Two folding blades have to be joined to the top of a drone's motor. Design the piece between them, for 2,400 a year.

Datum: the shaft's axis on the motor's flat top; x runs along the propeller.
- The motor has a centring stub, 14.96 mm in diameter and 2.5 mm high, and four M3 threads at x = ±9, y = ±14.5.
- The blades swing on vertical pivots at x = ±28. Each pivot is a 12 mm bush, 19 mm long, with 20 mm washers. An M5 x 30 bolt comes from above, through a 3 mm strap and the bush, and ends in this part.
- The blades' roots are 38 mm discs that sweep over the part when folded.
- The propeller is 762 mm across. Full thrust is 160 N, torque 5.5 N m. At 4,200 rpm each blade pulls outward with about 3 kN, shared with the strap.
- It works outdoors in chemical spray, and must run in balance.

A failure here throws a blade, so I mill the hub from strong 7075-T6. Bare, this alloy corrodes in the spray, so the hub is anodised. Beside the centre hole the bar keeps (22 - 15) x 9 = 63 mm². The strap takes about half of the pull, which leaves 1,500 / 63 = 24 MPa. The lift bends the bar too: 80 N a blade, about 0.27 m from the shaft, makes 21.6 N m. If the bar bore that without help from strap or foot, it would add 21,600 / (7 x 9² / 6) = 229 MPa. The total of 253 MPa is about half of this alloy's yield strength, some 500 MPa.

The bar is 22 mm wide with round ends, so each 20 mm washer sits on solid metal. It is 9 mm high for two reasons. The M5 bolt has 30 - 3 - 19 = 8 mm left for its thread, and the heads of the M3 screws, which reach 7 mm, stay below the sweeping blades.

Those four screws stand outside the bar, on a foot 28 x 38 mm and 4 mm high. A key reaches them from above with the blades straight out. Corners of 3.5 mm join foot and bar, which suits an end mill.

A 15 mm through hole centres the hub on the motor's stub. The shape is symmetrical about the shaft, so it starts in balance.

The part in FreeCAD (millimetres):

```python
"""Propeller hub."""

import FreeCAD as App
import Part
from FreeCAD import Vector

CLEAR = {3: 3.4, 4: 4.5, 5: 5.5, 6: 6.6}  # clearance holes
PILOT_D = 15
HUB_W, HUB_H, HUB_FOOT, HUB_FOOT_H = 22, 9, (28, 38), 4
HUB_SCREWS = [(x, y) for x in (-9, 9) for y in (-14.5, 14.5)]
BLADE_PIVOT = 28


def hub_slot(height):
    x, r = BLADE_PIVOT, HUB_W / 2
    wire = Part.Wire([
        Part.LineSegment(Vector(-x, -r, 0), Vector(x, -r, 0)).toShape(),
        Part.Arc(Vector(x, -r, 0), Vector(x + r, 0, 0), Vector(x, r, 0)).toShape(),
        Part.LineSegment(Vector(x, r, 0), Vector(-x, r, 0)).toShape(),
        Part.Arc(Vector(-x, r, 0), Vector(-x - r, 0, 0), Vector(-x, -r, 0)).toShape(),
    ])
    return Part.Face(wire).extrude(Vector(0, 0, height))


def hub_foot():
    width, depth = HUB_FOOT
    foot = Part.makeBox(width, depth, HUB_FOOT_H, Vector(-width / 2, -depth / 2, 0))
    foot = foot.makeFillet(4, [e for e in foot.Edges if e.BoundBox.ZLength > 1])
    foot = foot.fuse(hub_slot(HUB_FOOT_H)).removeSplitter()
    # inner corners between the foot and the arms
    corners = [
        e for e in foot.Edges
        if e.BoundBox.ZLength > 1
        and abs(abs(e.CenterOfMass.x) - width / 2) + abs(abs(e.CenterOfMass.y) - HUB_W / 2) < 0.01
    ]
    return foot.makeFillet(3.5, corners)


def hole(x, y, diameter):
    return Part.makeCylinder(diameter / 2, HUB_H + 2, Vector(x, y, -1))


part = hub_foot().fuse(hub_slot(HUB_H)).removeSplitter()

holes = [hole(0, 0, PILOT_D)]
holes += [hole(x, y, CLEAR[3]) for x, y in HUB_SCREWS]
holes += [hole(x, 0, 5) for x in (-BLADE_PIVOT, BLADE_PIVOT)]

result = part.cut(holes)
Part.show(result)
```
